This shell closes the back of a small folding camera drone over battery, antenna board and front arm hinges. From the ground under the body's middle (x left, y aft, z up, mm), it meets the middle frame at z 41.5. That frame has a catch window in each side at y 43, z 32.6 to 34.4, and brings up two 1.7 mm tapping screws at x ±23.5, y −40.5, through seats whose tops are at z 37. The shell steadies the hinge pins' round heads, 6.5 across, at x ±28.5, y −30, z 45.3 to 46; a hand on an arm pushes each sideways with up to 55 N. It carries the antenna board, 0.8 thick with its underside at z 45.6, by holes at x ±12.5, y −1.5, and guides the sliding battery, whose top is at z 43.6 over x ±9.2. The front arms' necks sweep through its sides, up to z 44.3. Three pieces are glued into its back: a light strip along the ridge, about 4.6 wide, at y −18.5 to 27.5; a curved vent insert, about 32 wide, at y −44 to −39; and the battery's latch, 17.5 wide, with its button at y 36.8 to 49.2 and two 1.5 mm holes for pegs at x ±6.5, y 31.5. We need 100,000 a year, for dry air of 0 to 35 °C.

One piece has to be skin, upper hinge bearing and battery guide, and at 100,000 a year moulding gives all three in one shot. I choose PC-ABS, tough enough for clips, with a 1.1 mm wall.

Each pin head sits in a 6.6 mm bore inside an 8.7 mm boss that hangs from the roof, so the 55 N goes into a closed ring about 1 mm thick. The bore flares at its mouth to find the head when the shell is lowered.

The front is held by the two screws, in 3.6 mm bosses. At the rear two clips reach 9 mm down to the windows. They are 4 mm wide and 1.25 thick at the root, and bend about 0.45 mm to pass the wall: 1.5 × 1.25 × 0.45 / 7.5² = 1.5 % strain. Two short tabs at mid-length line up the seam.

Two ribs run 0.15 mm above the battery, with a sloped lead-in. The antenna board hangs from two bosses. The gate enters a lip under the rear edge, off the visible back.

CAD program (build123d, mm):

```python
"""Top shell."""

import math
from functools import cache
from build123d import *

CUT = Mode.SUBTRACT
KEEP = Mode.INTERSECT
WALL = 1.1
DRAFT = math.tan(math.radians(1))
SHUT = math.tan(math.radians(3))  # lean of the edges along which a mould's halves shut on each other
SPLIT = 41.5  # seam of top shell and middle frame
SEAM = 18.5  # seam of middle frame and belly shell
CHIN = 34.0  # underside of nose and shoulders
TAIL = 56.0  # where the battery's cap begins
SHOULDER = [(22.4, -80, 0), (27.2, -46, 4), (32.3, -41, 6), (33.6, -32, 20), (33.3, -25, 8)]
FLANK = [(24.5, 12, 400), (23, 40, 120)]
PLAN = [*SHOULDER, (24.5, -15, 3), *FLANK, (19.1, 70, 0)]
CROWN = [(-83, 45.7, 18.5, 45.4, 22.1, 43.0), (-72, 47.6, 19.9, 47.0, 23.5, 44.3), (-58, 49.9, 21.8, 48.8, 25.6, 45.5),
         (-47, 51.5, 23.5, 49.9, 28.5, 46.3), (-38, 52.4, 25.5, 50.3, 33.0, 46.0), (-26, 53.2, 26.0, 50.8, 33.5, 46.2),
         (-19, 53.4, 24.5, 51.3, 31.0, 46.8), (-9, 53.5, 19.7, 52.0, 24.7, 46.5), (10, 53.2, 19.4, 51.8, 24.4, 46.3),
         (30, 52.0, 18.7, 50.7, 23.6, 45.5), (46, 50.1, 17.3, 49.0, 22.2, 44.5), (56, 48.1, 16.2, 47.0, 20.9, 43.5),
         (72, 41.8, 14.2, 41.2, 18.8, 38.2)]
NOSE_Y, NOSE_R, NOSE_LEAN = -75.6, 80.0, 0.25
SCOOP = [(14.3, -78, 0), (16.6, -43.2, 2.5), (6, -41.2, 30)]
PANEL = [(12.6, -66, 4), (14.4, -45.2, 3.5), (5, -43.6, 30)]
RAMP_Y, RAMP_Z, RAMP_SLOPE, RAMP_R, PANEL_H = -41.5, 50.0, 0.072, 190.0, 0.9
VENT = [(6, -42.2, 30), (15.7, -44.0, 0.9), (15.9, -41.4, 0.9), (6, -39.4, 30)]
STRIP_Y, STRIP_W = (-18.5, 27.5), (4.2, 4.8)
LATCH_Y = (36.5, 49.5)
LATCH_W = 18.0
LATCH_ROOT = 31.5
LATCH_LEAF = 1.5
NOTCH_Y, NOTCH_H, NOTCH_DEPTH = (44.5, 51.0), 2.0, 0.35  # a notch in each side of the top shell, on the seam
CLIP_Y, CLIP_W, CLIP_L, CLIP_T, BARB = 43.0, 4.0, 9.0, 1.1, 0.5  # each catches in a window right through the wall
TAB_Y, TAB_L = 0.0, 2.5  # they line up the upper seam
GATE_LIP = (5.5, 14.5, 45.0)
BOSS_D = 3.6
PILOT_D = 1.3
TOP_SCREWS = (23.5, -40.5)
CAP_SCREW = (26.2, 40.0)
BOARD_T = 0.8
SAT_Y = -1.5
SAT_Z = 45.6
SAT_SCREW_X = 12.5
CELL_D = 18.4
CELL_Z = 33.3
SLEEVE_T = 0.9
CELL_PLAY = 0.2
SLEEVE_R = CELL_D / 2 + CELL_PLAY + SLEEVE_T
RAIL_X, RAIL_PLAY = (9.1, 10.3), 0.15  # the ribs that guide the battery
HINGE_X = 28.5
FRONT_STOP = (31.7, -38.4)
REAR_STOP = (29.3, 41.4)
FRONT = dict(y=-30.0, lug=CHIN, length=67.0, angle=-26.5, fold=112.0, cup=45.0, wire=1.6, ribs=[TOP_SCREWS, (14, -31.5), (18.5, -22.5), FRONT_STOP], braces=[FRONT_STOP, (26.3, -34.9), (25.6, -41.6)],
             flat=[(0, 4.5), (15, 4.5)], stop=6.5, side=[(-2, -4.2), (14, -5.7), (35, -4.4), (64, -2.2)])
REAR = dict(y=32.0, lug=7.9, length=66.0, angle=33.0, fold=-119.0, cup=18.0, wire=-2.0, ribs=[CAP_SCREW], braces=[REAR_STOP, CAP_SCREW],
            flat=[(0, 4.6), (11, 1.0)], stop=7.5, side=[(-2, -3.6), (12, -8.0), (32, -8.6), (64, -5.2)])
BARREL_D = 9.6
BARREL_H = 8.0
LUG_T = 2.3
LUG_GAP = 0.15
CAM_D = 6.5


def both(half):
    """A whole outline from its +x half."""
    return [*half, *((-x, y, r) for x, y, r in reversed(half))]


def oblong(x0, x1, y0, y1, r=0.0):
    return [(x0, y0, r), (x1, y0, r), (x1, y1, r), (x0, y1, r)]


def outline(corners, z=0.0, inset=0.0):
    """A closed wire through corners (x, y, radius), moved inward by inset."""
    if sum(a[0] * b[1] - b[0] * a[1] for a, b in zip(corners, corners[1:] + corners[:1])) < 0:
        corners = corners[::-1]
    points, bends = [Vector(x, y, z) for x, y, _ in corners], []
    for k, (p, (_, _, r)) in enumerate(zip(points, corners)):
        u, v = (p - points[k - 1]).normalized(), (points[(k + 1) % len(points)] - p).normalized()
        turn = math.atan2(u.cross(v).Z, u.dot(v))
        p += Vector(-u.Y - v.Y, u.X + v.X) * (inset / (1 + math.cos(turn)))
        run = max(r - math.copysign(1, turn) * inset, 0.15) * math.tan(abs(turn) / 2) if r else 0
        bends.append((p - u * run, u, p + v * run, r))
    edges = []
    for (start, way, end, r), following in zip(bends, bends[1:] + bends[:1]):
        edges += [Edge.make_tangent_arc(start, way, end)] if r else []
        edges.append(Edge.make_line(end, following[0]))
    return Wire(edges)


def slab(corners, *levels, on=Plane.XY):
    """An outline raised through levels, each a height or (height, inset): a drafted, stepped or bevelled extrusion."""
    wires = [outline(corners, *(level if isinstance(level, tuple) else (level,))) for level in levels]
    return Solid.make_loft([on.from_local_coords(w) for w in wires], ruled=True)


def lathed(*profile, at=(0, 0), on=Plane.XY):
    """A round body through (diameter, height) pairs, its axis through a point of the plane."""
    points = [(0, profile[0][1]), *((d / 2, z) for d, z in profile), (0, profile[-1][1])]
    face = Face(Wire.make_polygon([(at[0] + r, at[1], z) for r, z in points]))
    return on.from_local_coords(Solid.revolve(face, 360, Axis((*at, 0), (0, 0, 1))))


def rod(d, z0, z1, at=(0, 0), on=Plane.XY, draft=0.0):
    """A cylinder, or a cone that narrows from z0 to z1."""
    return lathed((d, z0), (d - 2 * draft * abs(z1 - z0), z1), at=at, on=on)


def block(x0, x1, y0, y1, z0, z1):
    return Solid.make_box(abs(x1 - x0), abs(y1 - y0), abs(z1 - z0), Plane((min(x0, x1), min(y0, y1), min(z0, z1))))


def pair(shape):
    return [shape, shape.mirror(Plane.YZ)]


def between(rows, s):
    """The row at s, on smooth curves that pass through the rows and never overshoot them."""
    steps = [b[0] - a[0] for a, b in zip(rows, rows[1:])]
    rates = [[(v - u) / h for u, v in zip(a, b)] for a, b, h in zip(rows, rows[1:], steps)]
    slopes = [rates[0], *([2 * p * q / (p + q) if p * q > 0 else 0 for p, q in zip(a, b)] for a, b in zip(rates, rates[1:])), rates[-1]]
    k = min(max(sum(r[0] <= s for r in rows) - 1, 0), len(steps) - 1)
    t, h = (s - rows[k][0]) / steps[k], steps[k]
    return [(1 + 2 * t) * (1 - t) ** 2 * a + t * (1 - t) ** 2 * h * p + t * t * (3 - 2 * t) * b + t * t * (t - 1) * h * q
            for a, b, p, q in zip(rows[k], rows[k + 1], slopes[k], slopes[k + 1])]


def stations(rows, count):
    return [between(rows, rows[0][0] + (rows[-1][0] - rows[0][0]) * k / (count - 1)) for k in range(count)]


def curves(*runs):
    """A closed wire of lines and Bezier curves, each given by its control points."""
    return Wire([Edge.make_line(*run) if len(run) == 2 else Edge.make_bezier(*run) for run in runs])


SIDE = Plane.YZ  # outlines in (y, z), raised along x


def ridge(y):
    return between(CROWN, y)[1]


def flank(y):
    """Half the body's width at the upper seam, behind the shoulders."""
    return (outline(both(PLAN)) & Edge.make_line((0, y, 0), (40, y, 0))).vertices()[0].X


@cache
def crown(t=0.0):
    """All that lies under the arched back and its two bevels."""
    sections = []
    for y, top, xa, za, xb, zb in stations(CROWN, 40):
        ahead = between(CROWN, y + 0.5)
        bevel = Vector(xb - xa, 0, zb - za)
        inward = Vector(bevel.Z, 0, -bevel.X).normalized()
        lean = inward.dot(Vector(ahead[2] + ahead[4] - xa - xb, 0, ahead[3] + ahead[5] - za - zb))
        crease = Vector(xa, y, za) + inward * (t * math.hypot(1, lean))
        crease += bevel * ((za - t - crease.Z) / bevel.Z)
        peak = Vector(0, y, (2 * top - 0.86 * za) / 1.14 - t)
        a, b, c = crease + (peak - crease) * 0.14, crease + bevel * 0.4, crease + bevel * 1.9
        foot = Vector(c.X, y, 10)
        runs = [(a, crease, b), (b, c), (c, foot)]
        left = [[Vector(-p.X, y, p.Z) for p in run[::-1]] for run in runs[::-1]]
        sections.append(curves((left[-1][-1], peak, a), *runs, (foot, left[0][0]), *left))
    return Solid.make_loft(sections)


def ramp(rise):
    """All that lies under the scoop's floor, raised by rise."""
    return rod(2 * RAMP_R, -15, 45, at=(0, -RAMP_R), on=Plane((0, RAMP_Y, RAMP_Z + rise), (1, 0, 0), (0, -1, -RAMP_SLOPE)))


@cache
def scoop(t=0.0):
    """The hollow in the nose, round its raised panel."""
    with BuildPart() as panel:
        add(slab(both(PANEL), (44, 0.4 * t - 0.3), (46.9 - t, 0.4 * t - 0.2), (51.5 - t, 0.4 * t + 2.6)))
        add(ramp(PANEL_H - t), mode=KEEP)
    with BuildPart() as part:
        add(slab(both(SCOOP), (44, 2.0 - 1.2 * t), (54, -3.0 - 1.2 * t)))
        add([ramp(-t), panel.part], mode=CUT)
    return part.part


def sides(plan, t=0.0, low=SEAM - 2):
    """Upright walls, widest at the upper seam."""
    return slab(both(plan), (low, t + (SPLIT - low) * DRAFT * 0.7), (SPLIT, t), (SPLIT + 14, t + 14 * DRAFT * 1.5))


@cache
def skin(t=0.0):
    with BuildPart() as part:
        add(sides(PLAN, t))
        add(crown(t), mode=KEEP)
    return part.part


def nose(back=0.0):
    """All that lies behind the nose's bowed face, which leans back above the seam."""
    d = 2 * (NOSE_R - back)
    return lathed((d - 0.6, SPLIT - 15), (d, SPLIT), (d - 30 * NOSE_LEAN, SPLIT + 15), at=(0, NOSE_Y + NOSE_R))


def middle(arm):
    return arm["lug"] + LUG_T + BARREL_H / 2


def hand(arm, side=1):
    """1 if the arm is as drawn, -1 if it is the mirror image."""
    return side * (1 if arm["fold"] > 0 else -1)


def arm_place(arm, side=1, fold=0.0):
    angle = arm["angle"] + fold
    return Location((side * HINGE_X, arm["y"], middle(arm)), (0, 0, angle if side > 0 else 180 - angle))


def on_arm(arm, side, x, y, z=0.0, fold=0.0):
    return (arm_place(arm, side, fold) * Pos(x, y * hand(arm, side), z)).position


def swing(arm, upper=False):
    """The room that the left arm's neck sweeps in the shell under the seam, or in the upper one. The upper one stands clear of the neck; under the seam the room's two sides are the stops:
    open, the neck's round side meets one at half height; folded, its flat side meets the other's foot."""
    s, z0, z1 = arm["stop"], middle(arm) - BARREL_H / 2 - LUG_GAP, middle(arm) + BARREL_H / 2 + 2 * LUG_GAP + (arm is REAR)
    y, slope = between(arm["side"], s)[1] - 0.02 + SHUT * (middle(arm) - z0), between(arm["side"], s + 0.5)[1] - between(arm["side"], s - 0.5)[1]
    (x0, y0), (x1, y1) = arm["flat"]
    fold, far = arm["fold"], 1.5 if arm is FRONT else 1.1
    points = [on_arm(arm, 1, 0, y - slope * s), on_arm(arm, 1, 16, y + slope * (16 - s)), on_arm(arm, 1, 30, 0, fold=fold / 2),
              on_arm(arm, 1, x1 * far, y0 + (y1 - y0) * far + 0.02, fold=fold), on_arm(arm, 1, x0, y0 + 0.02, fold=fold)]
    levels = [(z, SHUT * (z0 - (2 * SPLIT - z if upper else z))) for z in (z0, z1)]  # it widens toward the seam
    return slab([(p.X, p.Y, 0) for p in points], *levels) + rod(BARREL_D + 0.6, z0, z1, at=(HINGE_X, arm["y"]))


def pin_socket(arm, top):
    """The left upper lug's boss, and its bore for the pin's head"""
    at, roof = (HINGE_X, arm["y"]), arm["lug"] + LUG_T + BARREL_H + 2 * LUG_GAP
    bore = lathed((CAM_D + 0.7, roof - 0.1), (CAM_D + 0.1, roof + 0.2), (CAM_D + 0.1 - 2 * DRAFT * (top - roof), top), at=at)
    return rod(CAM_D + 2.2, roof, top, at=at, draft=-DRAFT), bore


def strip_plan():
    (y0, y1), (end, mid) = STRIP_Y, STRIP_W
    return both([(end / 2, y0, 0.6), (mid / 2, (y0 + y1) / 2, 700), (end / 2, y1, 0.6)])


def clip_plane(y):
    """Outlines in (out from the wall's inner face, z), raised along the left wall."""
    way = Vector(flank(y + 1) - flank(y - 1), 2, 0).normalized()
    return Plane((flank(y) - WALL - 0.15, y, 0), (way.Y, -way.X, 0), -way)


def clip(y, length, barb=0.0):
    tip = SPLIT - length
    catch = [(-0.2, tip, 0), (barb, tip + 1.3, 0), (barb, tip + 1.7, 0), (-0.05, tip + 1.7, 0)] if barb else [(-0.1, tip, 0)]
    profile = [(0, SPLIT, 0), (0.5, SPLIT + 0.01, 0), (0.4, SPLIT + 9, 0), (-CLIP_T - 0.25, SPLIT + 9, 0), (-CLIP_T - 0.05, tip, 0), *catch]
    return slab(profile, -CLIP_W / 2, CLIP_W / 2, on=clip_plane(y))


def side_notch(reach=30.0):
    y0, y1 = NOTCH_Y
    return slab([(flank(y0) - NOTCH_DEPTH, y0, 0), (reach, y0, 0), (reach, y1, 0), (flank(y1) - NOTCH_DEPTH, y1, 0)], SPLIT - 1, SPLIT + NOTCH_H)


@cache
def make_top_shell():
    boss, bore = pin_socket(FRONT, 52)
    rib_z = CELL_Z + SLEEVE_R + RAIL_PLAY
    with BuildPart() as inside:
        add(pair(slab(oblong(*RAIL_X, 17, 28), (rib_z, 0.05), (54, -0.08))))
        add(slab([(22, rib_z, 0), (29, rib_z - 1, 0), (29, rib_z + 4, 0)], -12, 12, on=SIDE), mode=CUT)  # the battery's lead-in
        add(pair(boss))
        add(pair(rod(BOSS_D, SPLIT - 4.5, 52, at=TOP_SCREWS, draft=-DRAFT)))
        add(pair(rod(BOSS_D - 0.2, SAT_Z + BOARD_T, 54, at=(SAT_SCREW_X, SAT_Y), draft=-DRAFT)))
        add(pair(rod(1.4, ridge(LATCH_ROOT) - LATCH_LEAF - 2, 54, at=(6.5, LATCH_ROOT))))
        add([*pair(clip(CLIP_Y, CLIP_L, BARB)), *pair(clip(TAB_Y, TAB_L))])
        add(slab([(TAIL - 0.9, GATE_LIP[2], 0), (TAIL, GATE_LIP[2], 0), (TAIL, 50, 0), (TAIL - 1.1, 50, 0)], *GATE_LIP[:2], on=SIDE))
        add(crown(WALL / 2), mode=KEEP)
    with BuildPart() as room:
        add(skin(WALL))
        add(scoop(WALL), mode=CUT)
    with BuildPart() as part:
        add(skin())
        add(scoop(), mode=CUT)
        add(block(-40, 40, -90, TAIL, SPLIT, 60), mode=KEEP)
        add(nose(), mode=KEEP)
        add(room.part, mode=CUT)
        add(pair(swing(FRONT, upper=True)), mode=CUT)
        add(inside.part)
        add([*pair(bore & crown(WALL)), *pair(side_notch())], mode=CUT)
        add(pair(lathed((PILOT_D + 0.1, SPLIT - 5), (PILOT_D - 0.05, SPLIT + 4), at=TOP_SCREWS)), mode=CUT)
        add(pair(rod(1.1, SAT_Z, SAT_Z + 5, at=(SAT_SCREW_X, SAT_Y))), mode=CUT)
        add(slab(strip_plan(), 48, 56), mode=CUT)
        add([slab(both(VENT), 45, 56), slab([(x, y + 1.4, r) for x, y, r in both(VENT)], (45, 0.1), (56, 0.1)) & vent_band(1.55, 5)], mode=CUT)
        add(slab(oblong(-LATCH_W / 2, LATCH_W / 2, *LATCH_Y, 1), 46, 56), mode=CUT)
    return part.part


def vent_band(upper, lower):
    """The slope between the scoop's floor and the back, between two depths under it."""
    sections = []
    for x in (-18, -12, -6, 0, 6, 12, 18):
        y, z = VENT[0][1] - x * x / 135, RAMP_Z - x * x / (2 * RAMP_R) - x * x / 135 * RAMP_SLOPE
        sections.append(Wire.make_polygon([(x, y - 1, z - 0.7 - upper), (x, y + 5, z + 3.5 - upper), (x, y + 5, z + 3.5 - lower), (x, y - 1, z - 0.7 - lower)]))
    return Solid.make_loft(sections)


result = make_top_shell()
```
